The port hull of a survey catamaran is joined to the central bridge by two legs. This is the forward one.

Datum: the centre of its landing on the side rail's outer face, which is vertical and runs fore and aft. That face extends 23.6 mm above the datum and 26.4 mm below. The rail ends 23 mm forward of the datum, in a 4 mm cap flush with the face.

- Other end: a plate on the hull, 90 mm long and 76 mm high. The leg's axis meets it 171 mm outboard, 207 mm forward and 99 mm down. The plate faces inboard, turned 2.5 degrees forward and 1.5 degrees down.
- A 3 mm wing plate, sloping down 30 degrees outboard, lies above. Its underside is 20 mm from the leg's axis, and the leg supports it.
- Welded to the forward side: a doubler, 32 mm wide and 1.5 mm thick, from 8 mm off the rail to 119 mm along the axis; and, 253 mm along, a 20 mm square brace. The brace runs 244 mm inboard, 145 mm forward and 42 mm up to the bowsprit's post.
- Welded to the aft side, 231 mm along: a 3 × 25 mm rib under the wing.
- All neighbours are aluminium.
- Worst load: half of a 2.3 kN aft-going blow at the hull, lasting 16 ms.
- Salt spray. 20 a year.

A straight tube between two skewed faces needs no bending, only two accurate mitres. It is sawn from 6063 box tube and welded. The section is 20 × 40 mm with 2 mm walls, its 20 mm top lying flat against the wing.

The rail limits the depth. Cut at the wing's 30 degree slope, 40 mm becomes 46 mm high, which still fits the height of the 50 mm face. Lengthwise, the lower forward corner runs about 2.5 mm past the rail's end, on to the cap, so the cap is welded on and dressed flush first. The saw cuts are about 53 degrees from square at the rail and 56 degrees at the hull, over an axis length of 286 mm.

Of the 1.15 kN, about 0.8 kN acts across the leg. Held at both ends, it sees 0.8 kN × 143 mm = 114 N·m on about 1,440 mm³, or 79 MPa. That is about a fifth above the yield of the welded zones, roughly 65 MPa, and the doubler stiffens only the rail end. The tube can't take the blow alone: it needs the brace. Seen from above, brace and leg share the 1.15 kN as a pull of about 0.75 kN in the brace and a push of about 1.1 kN along the leg, which is 5 MPa on its 224 mm². The wing plate helps, but vertical load comes on top and the bowsprit's post gives a little, so the blow must be tested. If the leg bends, its wall must go to 3 mm, which brings the 79 MPa down to 60 MPa.

A 4 mm hole in the lower wall vents the weld and drains the tube. It lies 10 mm from the hull plate, measured along the middle of that wall. The mitre carries the lower wall 19 mm past the end of the axis, so a hole 40 mm back along the axis would lie 59 mm up from the plate, with about 7 ml of salt water below it; here less than 0.1 ml stays. Between the hole's edge and the slanting joint, 4.5 mm of wall is left for the weld. The hole sits on the neutral line of the sideways bend, so the 1,440 mm³ stands.

The model, in CadQuery:

```python
"""Fore leg port, drawn from the datum along its own z, with +y toward the wing plate."""

from math import asin, cos, radians, sin, tan
import cadquery as cq

HULL_X, HULL_Y = 400, 10
SKIN = 3
HALF_BEAM = 104
SIDE_R = 6500
RIM_Z = 82
DRAFT = 1.5
PLATFORM_Z = 160
PLATE_T = 3
BEND_X = 129
SLOPE = 30
TUBE_WALL, TUBE_R, BEAM = 2, 2, (20, 40)
WELD_ROOM = 80  # spare length at each end, for the mitres
HEAD_Y, SPLAY, FOOT_Y = -63, -1.21, -282  # head, splay, middle of the foot plate
FOOT_T = 5
FOOT_Z = 22
FOOT_PAD_T = 2
FOOT_FACE = FOOT_PAD_T + FOOT_T
VENT_HOLE, VENT_AT = 4, 10  # the last: from the hull plate, along the lower wall

w, h = BEAM

# The wing's slope, and the leg's middle line under its plate
up = cq.Vector(sin(radians(SLOPE)), 0, cos(radians(SLOPE)))
along = cq.Vector(1, SPLAY, -tan(radians(SLOPE))).normalized()
line = cq.Vector(BEND_X, HEAD_Y, PLATFORM_Z) - up * (PLATE_T + h / 2)

# The hull's inboard side, facing the tunnel, and the outer face of the foot plate on it
turn = asin(FOOT_Y / SIDE_R)
half = HALF_BEAM - SIDE_R * (1 - cos(turn)) - (SKIN + (RIM_Z - FOOT_Z) * tan(radians(DRAFT))) / cos(turn)
flank = cq.Vector(-cos(turn), sin(turn), -tan(radians(DRAFT))).normalized()
foot = cq.Vector(HULL_X - half, HULL_Y + FOOT_Y, FOOT_Z) + flank * FOOT_FACE

start = line + along * ((BEND_X - line.x) / along.x)
end = line + along * ((foot - line).dot(flank) / along.dot(flank))
length = (end - start).Length
across = up.cross(along).normalized()
upright = along.cross(across)


def own(v):
    """A cut's normal in the tube's own frame, scaled to z = 1."""
    return cq.Vector(v.dot(across), v.dot(upright), v.dot(along)) * (1 / v.dot(along))


head_cut, foot_cut = own(cq.Vector(1, 0, 0)), own(flank)

# Tube
piece = (
    cq.Workplane("XY", origin=(0, 0, -WELD_ROOM))
    .rect(w, h)
    .extrude(length + 2 * WELD_ROOM)
    .edges("|Z")
    .fillet(TUBE_R)
    .faces(">Z")
    .workplane()
    .rect(w - 2 * TUBE_WALL, h - 2 * TUBE_WALL)
    .cutThruAll()
)

# Mitres at the head and the foot
head_waste = cq.Workplane(cq.Plane(origin=(0, 0, 0), normal=head_cut)).rect(400, 400).extrude(-200)
foot_waste = cq.Workplane(cq.Plane(origin=(0, 0, length), normal=foot_cut)).rect(400, 400).extrude(200)
piece = piece.cut(head_waste).cut(foot_waste)

# Hole in the lower wall, to vent the weld and to drain the tube
wall_end = length + foot_cut.y * h / 2  # where the middle of the lower wall meets the hull plate
vent = cq.Workplane("XZ", origin=(0, 0, wall_end - VENT_AT)).circle(VENT_HOLE / 2).extrude(h)

result = piece.cut(vent)
```
